A technician pulls this handle forward and down through 80° to unlock a network module, then draws the module out with it. Origin on the hinge axis, y rearward, z up, mm.

- Frame: 2.0 stubs at x −5.7 to −3.8 and 5.2 to 6.3, both pointing to +x; a 4 mm clip follows the second. Lugs, up to z 1.05, fill x 3.65 to 5.2 and everything left of −5.7; the open handle stops on their front faces, which lean from y −1.18 at z 0.21 to y −1.44 at z −1.27. Nose face at y 2.5.
- Plug: passes through, 11.7 wide, z 2.7–9.55; its clip, 6.6 wide, reaches z 11.35. A plugged cable must block the swing.
- Keepers: x ±3.4 to ±5.85, y 1.05–2.5, z 9.75–11.1, with 0.5 radius beads out to x ±6.06 at y 1.6.
- Latch finger: x −3.5 to −1.45, y −2.6 to −0.25, top at z −0.6; push it to −2.07.
- Live contacts start at y 3.6; stay 1.5 away.

Pull 12.5 N; a hand may force the stop with 30 N. It must stand out against nickel. 200,000 a year.

The plug has to block the swing, so the bail is a frame round the plug's path: 13.7 wide outside, 11.9 inside, with posts 0.9 thick. Two grips at the top sit just above the plug. The 7 mm gap between them lets the clip through.

The latch finger needs 1.47 of push. The hinge's knuckles have a radius of 2.1, cut back over the finger to z −0.6 when shut. At 80° the uncut edge has swung down to 2.1 sin 80° = 2.07.

Each post has a groove for its bead and springs 0.11 to pass it. The sill is cut back to y 2.1, which keeps 1.5 to the contacts.

Frame, cam and knuckles in one piece call for a zinc die casting, drawn along the plug's axis with slides for bores and grooves. Brass over copper gives the contrast. The price of the open gap is that 30 N on one grip alone can bend it.

The part in FreeCAD (millimetres):

```python
"""Bail."""

import math

import FreeCAD as App
import Part
from FreeCAD import Vector

DRAFT = 0.5
EDGE_R = 0.3
FRONT = -16.5
JACK_FLOOR = 4.8
HINGE_Y = -19
HINGE_Z = 2.1
KNUCKLE_R = 2.1
BORE_D = 2.15
E_CLIP_ROOM = 4.4
BAIL_W, BAIL_FRONT, BAIL_TOP, SILL_LOW, SILL_HIGH, POST_LEAN = 13.7, -1.5, 11.8, 1.2, 2.25, 1.1
MOUTH_W, GRIP_LOW, GRIP_T, GRIP_GAP, POST_FOOT, POST_BACK = 11.9, 9.6, 1.35, 7, 1.5, 2.4
KNUCKLES = [(-5.6, -4.4), (-2.2, 1.45), (5.3, 6.25)]
CAM_X, CAM_HEEL, CAM_BACK = -1, (-1.15, -0.6), 0
BEAD_Y = -17.4
BEAD_R = 0.5
BEAD_BITE = 0.11
BEAD_X = MOUTH_W / 2 + BEAD_BITE - BEAD_R


def block(x0, x1, y0, y1, z0, z1):
    """A box between three pairs of bounds."""
    return Part.makeBox(x1 - x0, y1 - y0, z1 - z0, Vector(x0, y0, z0))


def prism(x0, x1, points):
    """A (y, z) outline extruded from x0 to x1."""
    corners = [Vector(x0, y, z) for y, z in points]
    return Part.Face(Part.makePolygon(corners + corners[:1])).extrude(Vector(x1 - x0, 0, 0))


def rod(x0, x1, radius):
    """A cylinder on the hinge axis from x0 to x1."""
    cylinder = Part.makeCylinder(radius, x1 - x0)
    cylinder.Placement = App.Placement(Vector(x0, 0, 0), App.Rotation(Vector(1, 1, 1), 120))
    return cylinder


rear = FRONT - HINGE_Y

# Frame round the plug, with two grips at the top
bail = prism(-BAIL_W / 2, BAIL_W / 2, [
    (BAIL_FRONT, SILL_LOW), (POST_BACK, SILL_LOW), (rear, BAIL_TOP), (BAIL_FRONT, BAIL_TOP), (BAIL_FRONT, GRIP_LOW),
    (BAIL_FRONT + POST_LEAN, GRIP_LOW), (BAIL_FRONT, SILL_HIGH),
])
edges = []
for edge in bail.Edges:
    c = edge.CenterOfMass
    if abs(c.x) > 1 and c.y < 1 and c.z > SILL_LOW + 0.1 and abs(c.z - GRIP_LOW) > 0.1:
        edges.append(edge)
bail = bail.makeFillet(0.2, edges)

# the sill rises into each post, just under the plug's path
corner_z = JACK_FLOOR - HINGE_Z
slope = math.atan2(corner_z - SILL_HIGH, 1)
turn = math.pi / 2 - slope


def mouth(y, grow):
    """The mouth's outline at y, grown outwards all round."""
    radius = EDGE_R + grow
    arc_x = MOUTH_W / 2 - EDGE_R
    arc_z = corner_z + EDGE_R * math.tan(turn / 2)
    points = [(MOUTH_W / 2 - 1 + grow * math.tan(slope / 2), SILL_HIGH - grow)]
    for angle in (-turn, -turn / 2, 0):
        points.append((arc_x + radius * math.cos(angle), arc_z + radius * math.sin(angle)))
    points.append((MOUTH_W / 2 + grow, GRIP_LOW + grow))
    r = [Vector(x, y, z) for x, z in points]
    l = [Vector(-x, y, z) for x, z in points]
    curves = [
        Part.LineSegment(l[0], r[0]),
        Part.LineSegment(r[0], r[1]),
        Part.Arc(r[1], r[2], r[3]),
        Part.LineSegment(r[3], r[4]),
        Part.LineSegment(r[4], l[4]),
        Part.LineSegment(l[4], l[3]),
        Part.Arc(l[3], l[2], l[1]),
        Part.LineSegment(l[1], l[0]),
    ]
    return Part.Wire([curve.toShape() for curve in curves])


depth = rear - BAIL_FRONT
mouth_rear = mouth(rear, depth * math.tan(math.radians(DRAFT)))
bail = bail.cut(Part.makeLoft([mouth(BAIL_FRONT, 0), mouth_rear], True))

# the gap between the grips, the room behind them, and a groove in each post for its bead
bail = bail.cut(block(-GRIP_GAP / 2, GRIP_GAP / 2, BAIL_FRONT, rear, GRIP_LOW, BAIL_TOP))
bail = bail.cut(block(-MOUTH_W / 2, MOUTH_W / 2, BAIL_FRONT + GRIP_T, rear, GRIP_LOW, BAIL_TOP))
for x in (-BEAD_X, BEAD_X):
    bail = bail.cut(Part.makeCylinder(BEAD_R + 0.05, BAIL_TOP - GRIP_LOW, Vector(x, BEAD_Y - HINGE_Y, GRIP_LOW)))

# the sill keeps 1.5 from the contacts
bail = bail.cut(block(1 - MOUTH_W / 2, MOUTH_W / 2 - 1, KNUCKLE_R, rear, SILL_LOW, SILL_HIGH))

# Three knuckles, joined by the sill and by the cam that presses the latch finger down
for left, right in KNUCKLES:
    bail = bail.fuse(rod(left, right, KNUCKLE_R))

left, right = KNUCKLES[0][1], KNUCKLES[1][0]
cam = prism(left, right, [
    (-KNUCKLE_R, 0), CAM_HEEL, (CAM_HEEL[0], SILL_LOW), (0, SILL_LOW), (0, KNUCKLE_R), (-KNUCKLE_R, KNUCKLE_R),
])
bail = bail.fuse(rod(left, right, KNUCKLE_R).common(cam))

left, right = KNUCKLES[1][1], KNUCKLES[2][0]
bail = bail.fuse(rod(left, right, KNUCKLE_R).common(block(left, right, -KNUCKLE_R, 0, SILL_LOW, KNUCKLE_R)))

bail = bail.cut(prism(KNUCKLES[1][0], CAM_X, [
    (-KNUCKLE_R, 0), (-KNUCKLE_R, -KNUCKLE_R), (CAM_BACK, -KNUCKLE_R), (CAM_BACK, CAM_HEEL[1]), CAM_HEEL,
]))

# Bores, and room for the E-clip; the left post keeps the sill's full depth over its stop
for left, right in KNUCKLES[::2]:
    bail = bail.cut(rod(left, right, BORE_D / 2))
clip_x = KNUCKLES[2][1]
bail = bail.cut(rod(clip_x, clip_x + 1, E_CLIP_ROOM / 2))
bail = bail.cut(block(clip_x, clip_x + 1, -KNUCKLE_R, rear, 0, POST_FOOT))

result = bail.removeSplitter()
Part.show(result)
```
